The holding face of a grinder's magnetic chuck is made of ring-shaped steel poles with grooves between them. This part fills the innermost groove. It must keep the two poles beside it magnetically apart, so that the flux goes through the work.

Measured from the chuck's axis and its holding face, the groove lies between diameters of 62 and 82 mm and is 30 mm deep. Only 2 mm of steel separate its floor from a coil's pocket, so coolant must not get into the groove.

The part's top has to be level with the steel, because the machine's own wheel grinds both together. At worst, small work passes the whole grinding thrust of 9 kN on to it. It is flooded with water-based coolant for two shifts a day. Quantity: six a year.

The part has to be non-magnetic, stand up to wet coolant and be ground in one pass with steel. Brass C260 does all three. At six a year I turn it from tube, which is already close to the shape.

The ring has a bore of 62.4 mm and an outside diameter of 81.6 mm. That leaves 0.2 mm to each wall of the groove for epoxy, which fixes the ring and seals the groove. A press fit would leave no room for the resin.

It is 30 mm high, so it stands on the groove's floor and ends level with the poles. The section is a plain rectangle 9.6 mm wide. If the ring alone took the 9 kN, the pressure on its 2,171 mm² would be 4.1 MPa, which is little for brass. Small work covers only part of the ring: on 30 mm of its length, or 288 mm², the 9 kN would make 31 MPa. Even soft brass yields only at about 100 MPa. The groove's floor could not bear that load alone: 2 mm of mild steel over a pocket 16 mm wide would bend at about 790 MPa, and it yields at 235. The epoxy, which is far stiffer than the floor, passes the load to the poles instead. On both walls, 2 × 30 × 30 = 1,800 mm², the 9 kN shears it with 5 MPa, and a good structural epoxy holds about 15 MPa. So it must fill both gaps to their full height.

The model, in build123d:

```python
"""First face ring. Parts two poles. It is bedded in epoxy, which keeps the coolant out of its groove.

The chuck's axis is z; z = 0 is the groove's floor, and the holding face is at z = 30.
"""

import functools
from build123d import *

CUT = Mode.SUBTRACT
BOND = 0.2
COIL_RS = range(36, 455, 38)
FACE_RING_WIDTH, FACE_RING_DEPTH = 10, 30
BASE = Location()


def barrel(d, z0, z1, mode=Mode.ADD, at=BASE):
    places = at if isinstance(at, list) else [at]
    with Locations(*(place * Pos(0, 0, (z0 + z1) / 2) for place in places)):
        Cylinder(d / 2, abs(z1 - z0), mode=mode)


@functools.cache
def make_ring(bore, outside, length):
    """A plain ring that stands on z = 0."""
    with BuildPart() as part:
        barrel(outside, 0, length)
        barrel(bore, 0, length, CUT)
    return part.part


def face_ring_size(r):
    return 2 * r - FACE_RING_WIDTH + 2 * BOND, 2 * r + FACE_RING_WIDTH - 2 * BOND


r = COIL_RS[0]

result = make_ring(*face_ring_size(r), FACE_RING_DEPTH)
```
